Please design the cover for the rear of a large robot joint. It keeps dust and splashes off the electronics (IP54), and people will bump into it.

Datum: the point where the housing's slanted rim crosses the barrel's axis; z points rearward. The rim rises 20.5° toward the side port. The housing is 116 mm across. A spigot on its rim, 113 mm across and 2.6 mm high, is there to centre the cover. Outside the spigot lies a foam gasket, 118 mm across, to be squeezed to 1 mm.

Four pillars with M3 threads end at z = 19.9, at radius 48.5 mm, at 45, 135, 225 and 315° from the port. The button heads are 5.7 mm across. Wires arch over the middle and need 7 mm above the pillars' height. The cover comes off for service. 4,500 a year.

Polypropylene takes knocks without cracking, and 4,500 a year carry the cost of a mould. The dome's wall is 2 mm thick and leans inward by 5.5°, so the part leaves the mould along the barrel's axis.

The top stands at z = 29.5, which gives the wires 7.6 mm over the pillars. A 9 mm radius rounds the shoulder where people touch it.

The screws sit well below the top. Each has a scallop, 6.4 mm wide, that runs outward through the shoulder, so the mould needs no slide and a driver gets straight in. Its 2 mm floor rests on the pillar.

The rim fits over the housing's spigot with 0.25 mm of play, so the housing takes a hard sideways push before the pillars can bend far. A bead round the rim, 119 mm across at its foot, stiffens the open edge and covers the gasket.

The model, in build123d:

```python
"""Large cap. z = 0 is where the barrel's axis crosses the side port's, 38.5 below the brief's datum; +z points rearward and +x toward the port."""

from functools import cache
from math import cos, radians, tan
from types import SimpleNamespace
from build123d import *

LEAD, BREAK = 0.5, 0.3  # lead-in chamfer, broken edge
CLEARANCE = {2.5: 2.7, 3: 3.4, 4: 4.5}
WASHER = {3: (6, 0.6), 4: (8, 0.8)}
DRAFT = 1.25
MODULE_SIZES = dict(
    name=("Large", "Small"),
    r=(58, 37.5),  # barrel and port
    port=(70.5, 46.5),  # to the port's face
    out=(65.35, 48.15),  # to the output's face
    edge=(2.2, 2.5),  # the bright edge of the output flange
    rim=(38.5, 23),  # the slanted rear rim, on the axis
    slant=(20.5, 23),
    sweep=(36, 26),  # where the blends of the tee begin on its flanks
    sweep_rear=(30, 19),
    cap_top=(68, 56),
    cap_crown=(2.5, 1.5),
    cap_shoulder=(9, 8.5),  # radius
    cap_lean=(5.5, 3),
    cap_screw_r=(48.5, 29.5),
    cap_screws=(4, 3),
    cap_pillar=(15, 10),
    wall=(3, 2.5),
    rim_spigot=(2.6, 3),  # centres the cap
    rim_land=(1.5, 1),  # outside the spigot, under the gasket
    screw=(4, 3),
    screw_length=(12, 10),
    port_screw_r=(51, 31),
    port_side_screws=(5, 4),  # on each side of a port
    port_screw_pitch=(30, 45),  # degrees
    odd_screw=(0, 5),  # degrees that one stands out of step, so that a flange without a dowel fits one way only
    port_thread=(9, 7),
    port_depth=(53, 32),  # of the port's core
    port_spread=(66, 64),  # degrees each way over which it opens into the barrel
    eye=(8.5, 6.8),  # of a keyhole
    twist=(9, 11),  # degrees from a keyhole's eye to its end
    gear_size=(25, 14),  # hat-type strain wave gear with crossed roller bearing
    gear_r=(55, 35),
    gear_length=(34, 23.5),
    gear_screws=(12, 8),
    gear_screw_r=(51, 32),
    gear_screw_length=(30, 25),
    race_r=(44, 27),
    race_start=(12, 7),
    hat=(3, 2.4),  # flange of the flexspline
    teeth_r=(32, 18),
    spline_r=(42.5, 25),
    spline_width=(10, 6),
    spline_screw_r=(38.5, 22),
    spline_screws=(16, 8),
    spline_screw_length=(22, 16),  # through flange and toothed ring, into the bearing's inner ring
    race_thread=(8, 6),
    spline_seal=(67, 37),  # O-ring bores
    hat_seal=(91, 55),
    cam_seat_r=(12, 8),
    cam_length=(14, 10),
    stator_r=(40, 25),
    air_gap_r=(24, 14.5),
    stack=(22, 14),
    end_turns=(6, 4),
    lead_angle=(-12, -18),  # where the motor's leads leave the end turns, along the axis
    lead_r=(35, 21),
    lead_slot=(9, 7),  # in the rear plate
    axle_r=(12.5, 8.5),
    axle_bore_r=(9.5, 6.5),
    rotor_seat_r=(14, 9.5),
    bearing=(6805, 6803),
    bearing_r=(18.5, 13),
    bearing_split_r=(14.4, 9.95),
    bearing_width=(7, 5),
    bore_ring=((1.5, 2.3, 0.6), (1, 1.75, 0.4)),  # snap ring behind the fixed bearing: thickness, width, depth of its groove
    preload_strip=(0.5, 0.3),  # with four waves: 145 and 57 N on the bearings
    seal_r=(16, 11.5),
    seal_width=(4, 3),
    front_plate=(3, 2.5),
    plate_screw_r=(47, 30),
    plate_screw_angles=((60, 150, 210, 300), (45, 135, 225, 315)),
    wire_way=(42, 26),  # the flat on rear plate and drive board
    clip=(1.2, 1),  # DIN 471 thickness
    clip_groove_r=(11.95, 8.1),
    shim_r=(17.5, 12),  # the brake's washers
    brake_strip=(0.5, 0.25),  # of each spring ring; the pair gives 360 and 97 N
    catch_r=(41, 26),  # the brake pin
    star_arm=((11, 3.2), (6, 2.4)),  # width at hub and tip
    star_root=(14, 8),  # radius
    slide_play=(0.3, 0.2),  # on the radius: room for the slide ring to grow by 60 K
    band_stretch=(0.5, 0.4),  # on the radius: more than the moulded flat ring strays
    tube_r=(9, 6),  # wire tube
    track_r=(30.6, 15.3),  # the encoder's master track, with poles of 1.5
    board_r=(52.5, 33.2),
    board_hole_r=(6.5, 4.5),  # the bus's plugs pass it
    grip=(10, 6),  # above the drive board, where the grommet's neck is tied onto the bus
    supply_wires=(4, 2),  # to each pole
    supply_sockets=([(-45, 3.75, 0), (16, 8.5, 0)], [(-15.5, 24, 270), (10, 2.5, 0)]),  # on the drive board: x and y of pin 1, and the way each opens
    motor_wire=("AWG16 PTFE", "AWG24 PTFE"),
    lead_pitch=(2.2, 1.4),
    lead_lengths=((48, 17, 26), (61, 16, 21)),  # of motor, brake and encoder
    shaft_tails=((32, 28), (24, 19)),  # of the bus, to power and data plug
    port_tails=((27, 21), (31, 21)),
    bus_length=(178, 140),  # free, from the grommet through the joint to the next hold
    motor_torque=((1.4, 3), (0.25, 0.7)),  # N m, rated and peak
    motor_constant=(0.12, 0.11),  # N m/A: 38 and 35 V of back EMF at full speed
    rated=(108, 11),  # N m at the output
    peak=(150, 28),
)
PEDESTAL = 4
PORT_LIP = 2
BAND = 4.8
MOUTH_WALL = 1.3
SHELF = 6
PLATE = 5
PLATE_SPIGOT = 1.5
PLATE_LIP = 1.5
PRELOAD_GAP = 1.5
TUBE_SEAT = 5
TUBE_SEAL = 3
TUBE_PLAY = 0.04
AXLE_RING = (1.2, 1.5, 0.4)
RING_PLAY = 0.05
CAP_WALL, BEAD, BEAD_PROUD, SCALLOP_R, SCALLOP_BLEND = 2, 3.5, 1.5, 3.2, 1
RIDGE_WIDTH, RIDGE_PROUD = 10, 0.7  # on the tall side of the small caps
PAD_WIDTH, PAD_TOP, PAD_PROUD, PAD_ANGLE = 15, 31, 0.4, 144  # beside the ridge
GASKET_GAP = 1
RIM_PLAY = 0.25  # of the cap on its spigot
BRAKE_WASHER = 0.6
BRAKE_SPRINGS = 1.6
STAR_AT = 4
STAR = 1.5
BRAKE_SHIM = 0.3  # DIN 988, chosen from 0.1 to 0.5 at the slip test
LONG_PILLAR = 23
BOARD = 1.6


class Sizes(SimpleNamespace):
    __hash__ = object.__hash__


def module_sizes(column):
    """One column of the table, and the levels along the axis that follow from it."""
    s = Sizes(**{name: pair[column] for name, pair in MODULE_SIZES.items()})
    s.inner_r = s.r - s.wall
    s.recess_r = s.r - PORT_LIP
    s.plate_r = s.inner_r - 1.6
    s.slide_r = s.r - MOUTH_WALL - s.slide_play
    s.journal_r = s.tube_r - TUBE_PLAY
    s.port_angles = [side + (k - (s.port_side_screws - 1) / 2) * s.port_screw_pitch for side in (90, 270) for k in range(s.port_side_screws)]
    s.port_angles[1] += s.odd_screw
    s.motor_amps = round(s.motor_torque[0] / s.motor_constant, 1)
    s.z_face = -s.out
    s.z_washers = s.z_face + s.edge - WASHER[s.screw][1]
    s.z_mouth = s.z_face + s.edge + BAND
    s.z_gear = s.z_face + PEDESTAL
    s.z_hat = s.z_gear + s.gear_length
    s.z_shelf = s.z_hat + s.front_plate
    s.z_floor = s.z_shelf + SHELF
    s.z_stack = s.z_shelf + 1.5 + s.end_turns
    s.z_stack_end = s.z_stack + s.stack
    s.z_sleeve = s.z_stack_end + s.end_turns + 1.15 + PLATE_SPIGOT
    s.z_plate = s.z_sleeve + PLATE
    s.z_rear_bearing = s.z_plate - PLATE_LIP - PRELOAD_GAP - s.bearing_width
    s.z_front_bearing = s.z_shelf - s.bearing_width
    s.z_axle_ring = s.z_front_bearing - RING_PLAY - AXLE_RING[0]
    s.z_seal = s.z_axle_ring - LEAD - s.seal_width
    s.z_cam = s.z_gear + 0.5
    s.z_axle = s.z_cam + TUBE_SEAL
    s.z_tube = s.z_gear - TUBE_SEAT
    s.z_clips = (s.z_plate + STAR_AT - BRAKE_SPRINGS - BRAKE_WASHER - s.clip, s.z_plate + STAR_AT + STAR + BRAKE_WASHER + BRAKE_SHIM)
    s.z_board = s.z_plate + LONG_PILLAR
    s.z_cap_seat = s.z_board + BOARD + s.cap_pillar
    return s


LARGE, SMALL = module_sizes(0), module_sizes(1)
LEAN = tan(radians(DRAFT))
UPRIGHT = (Align.CENTER, Align.CENTER, Align.MIN)


def slanted(z, slant, x=0):
    return Plane(Pos(x, 0, z) * Rot(0, -slant, 0))


def on_slant(s, r):
    """The half axes of a circle round the barrel, on the slanted rim."""
    return r / cos(radians(s.slant)), r


def rim_spigot(s, start=0, play=0):
    """It takes a push on the cap, which the pillars could not."""
    with BuildPart() as part:
        for height in (start, s.rim_spigot + play):
            with BuildSketch(slanted(s.rim + height, s.slant)):
                Ellipse(*on_slant(s, s.r - s.rim_land + play - height * LEAN))
        loft(ruled=True)
    return part.part


def cap_screw_places(s, z):
    return [Rot(0, 0, 180 / s.cap_screws + k * 360 / s.cap_screws) * Pos(s.cap_screw_r, 0, z) for k in range(s.cap_screws)]


def scallops(s, z, r):
    """A slot from each screw outward."""
    with BuildSketch(Plane.XY.offset(z)) as slots:
        with Locations([place * Pos(5, 0) for place in cap_screw_places(s, 0)]):
            SlotCenterToCenter(10, 2 * r)
    return slots.sketch


def cap_dome(s, wall=0, proud=0):
    """Leaning wall, round shoulder and crown, above the rim. Its axis lies toward the port, so that the slanted rim is centred on the barrel."""
    lean, waist, top = tan(radians(s.cap_lean)), s.rim + GASKET_GAP + BEAD, s.cap_top - wall - 2 * proud
    r, edge = s.r + 0.2 - wall + proud, top - s.cap_crown
    corner = (r - (edge - waist) * lean, edge)
    with BuildPart() as part:
        with BuildSketch(Plane.XZ.shift_origin((s.r * lean * tan(radians(s.slant)), 0, 0))) as section:
            with BuildLine():
                Polyline((0, top), (0, 0), (r + waist * lean, 0), corner)
                TangentArc((0, top), corner, tangent=(1, 0))
            make_face()
            fillet(section.vertices().sort_by_distance((*corner, 0))[0], s.cap_shoulder - wall)
        revolve(axis=Axis(section.workplanes[0].origin, (0, 0, 1)))
        split(bisect_by=slanted(s.rim + GASKET_GAP, s.slant))
    return part.part


def scalloped_dome(s):
    """The flanks of each scallop blend into crown and shoulder."""
    dome, floor = cap_dome(s), s.z_cap_seat + CAP_WALL
    with BuildPart() as part:
        add(dome)
        extrude(scallops(s, floor, SCALLOP_R), amount=14, taper=-5, mode=Mode.SUBTRACT)
        flanks = [edge for edge in part.edges(Select.LAST) if (edge @ 0.5).Z > floor + 0.01]
        fillet([edge for edge in flanks if dome.shell().distance_to(edge @ 0.5) < 0.01], SCALLOP_BLEND)
    return part.part


@cache
def cap_skin(s):
    """The outside: dome, rim bead, a scallop through the shoulder for each screw, and on the small cap a ridge under one of them and a pad beside it."""
    dome = scalloped_dome(s)
    raised = [(cap_dome(s, proud=RIDGE_PROUD), RIDGE_WIDTH, s.z_cap_seat + CAP_WALL - BREAK, 180), (cap_dome(s, proud=PAD_PROUD), PAD_WIDTH, PAD_TOP, PAD_ANGLE)] if s is SMALL else []
    with BuildPart() as part:
        for height, proud in ((0, BEAD_PROUD), (BEAD - 1.2, BEAD_PROUD - 0.1), (BEAD - 0.4, BEAD_PROUD - 0.45), (BEAD, BEAD_PROUD - 1.1)):
            with BuildSketch(slanted(s.rim + GASKET_GAP + height, s.slant)):
                Ellipse(*on_slant(s, s.r + proud))
        loft(ruled=True)
        add(dome)
        for skin, width, top, angle in raised:
            with BuildPart():
                with BuildSketch(Plane.YZ.rotated((0, 0, angle))):
                    Trapezoid(width + 2, top, 88, align=(Align.CENTER, Align.MIN))
                extrude(amount=2 * s.r)
                add(skin, mode=Mode.INTERSECT)
    return part.part


@cache
def cap_room(s):
    """The inside, less the bosses under the scallops, with the screw holes and the seat for the housing's spigot."""
    dome, seat = cap_dome(s, CAP_WALL), rim_spigot(s, GASKET_GAP, RIM_PLAY)
    with BuildPart() as part:
        add(dome)
        extrude(scallops(s, s.z_cap_seat, SCALLOP_R + 1.5), amount=14, taper=-5, mode=Mode.SUBTRACT)
        with Locations(cap_screw_places(s, s.z_cap_seat)):
            Cylinder(CLEARANCE[3] / 2, CAP_WALL, align=UPRIGHT)
        add(seat)
    return part.part


s = LARGE

skin, room = cap_skin(s), cap_room(s)
with BuildPart() as part:
    add(skin)
    add(room, mode=Mode.SUBTRACT)

result = part.part
```
